- Inside each side wall of a transformer's case, a stiffener leads the lifting pull down to floor and resin. The wall is only 2 mm steel.
- Measured in mm from the wall's inner face and up from the ground.
- Floor: steel, top at 52. The wall's top flange lies at 682. Cast resin grips everything below 580.
- Lifting lug, outside the wall: two M12 bolts at 602 and 652, with 29 mm washers and nuts inside.
- Pull: 3400 N at 60 degrees, leaning inward (1700 N across, 2944 N up), acting 738.5 up and 12 outside the datum. This includes 1.5 for hoisting. Under dead weight alone, keep a factor of 3 on yield.
- A bridge for leads bolts to the front side with M6, 28 in and 627 up.
- Live bars and leads begin 53 in.
- 600 a year, one part for both walls.

The pull bends this part inward, and most just above the resin, which holds everything lower down. A channel with its back on the wall puts metal well away from the wall and leaves the nuts open to a spanner.

I chose 5 mm S235, laser cut and bent to 65 wide and 38 deep, and welded to wall and floor. At the resin's top the moment is 1700 x 158.5 + 2944 x 24.7 = 342,000 Nmm. Over a section modulus of 3380 mm³ that is 101 MPa at the flange edges, less 5 from the upward pull: about 97. Under dead weight it is 64, a factor of 3.6.

The 38 mm depth leaves 15 mm to the live parts. Between its bends the back is flat for 45 mm, enough for the 29 mm washers. It runs from the floor to 675.

Both flanges have the 7.5 mm hole for the bridge, so the same rib, turned round, fits the opposite wall.

CAD program (FreeCAD, mm):

```python
"""Wall rib. A channel inside the wall, with its back on x = 0. It leads the lifting lug's pull down to the floor, which rests on runners 50 high"""

import FreeCAD as App
import Part
from FreeCAD import Vector

M5 = 5
M6 = 6
M8 = 8
M10 = 10
M12 = 12
SHEET = 2
RUNNER_H = 50
FLOOR_Z = RUNNER_H + SHEET
LIFT_BOLT_ZS = (652, 602)
RIB_W, RIB_DEPTH, RIB_T, RIB_Z0, RIB_Z1 = 65, 38, 5, FLOOR_Z, 675
BRIDGE_Z = 627
BRIDGE_GAUGE = 28
BRIDGE_HOLE = 7.5
CLEAR = {M5: 5.5, M6: 6.6, M8: 9, M10: 11, M12: 13.5}


def rounded_back_box(x, width, r):
    """Box over the rib's height, from x forward by the rib's depth, with its two upright back edges rounded."""
    box = Part.makeBox(RIB_DEPTH, width, RIB_Z1 - RIB_Z0, Vector(x, -width / 2, RIB_Z0))
    back_edges = [e for e in box.Edges
                  if e.BoundBox.ZLength > 1 and abs(e.CenterOfMass.x - x) < 0.01]
    return box.makeFillet(r, back_edges)


half = RIB_W / 2
outside = rounded_back_box(0, RIB_W, 2 * RIB_T)
inside = rounded_back_box(RIB_T, RIB_W - 2 * RIB_T, RIB_T)
rib = outside.cut(inside)

holes = [Part.makeCylinder(CLEAR[M12] / 2, RIB_T, Vector(0, 0, z), Vector(1, 0, 0))
         for z in LIFT_BOLT_ZS]
holes.append(Part.makeCylinder(BRIDGE_HOLE / 2, RIB_W, Vector(BRIDGE_GAUGE, -half, BRIDGE_Z), Vector(0, 1, 0)))
for hole in holes:
    rib = rib.cut(hole)

result = rib
Part.show(result)
```
